Heat from a 0.6 W chip, 7 x 7 mm, has to cross to a metal lid above it in a small network module. The lid's pedestal, a flat 6.5 square with corners of radius 0.5, stands 1.7 over the chip, and casting, board and solder tolerances may open that gap by 0.2. The lid runs at up to 70 °C, the piece must stay on the lid while it is turned over and closed, and each of the 200,000 modules a year takes one.

The gap varies, so a soft pad has to start thicker than the widest gap. At 2.0 it is squeezed by 0.3 at the nominal 1.7 and still by 0.1 when the gap opens to 1.9. Filled silicone stays soft at this temperature, insulates, and sticks to the lid by its own tack.

Its outline matches the pedestal, 6.5 square with 0.5 corners, so all of it is pressed. With 3 W/mK the drop across it is 0.6 x 0.0017 / (3 x 42 x 10⁻⁶) = 8 K. It is cut from sheet with a steel-rule die.

The part in FreeCAD (millimetres):

```python
"""Thermal pad."""

import FreeCAD as App
import Part
from FreeCAD import Vector

PAD = (6.5, 6.5, 2)
PAD_R = 0.5

pad = Part.makeBox(*PAD, Vector(-PAD[0] / 2, -PAD[1] / 2, 0))
upright = [
    e for e in pad.Edges
    if abs(e.Vertexes[0].Z - e.Vertexes[1].Z) > PAD[2] / 2
]
result = pad.makeFillet(PAD_R, upright)

Part.show(result)
```
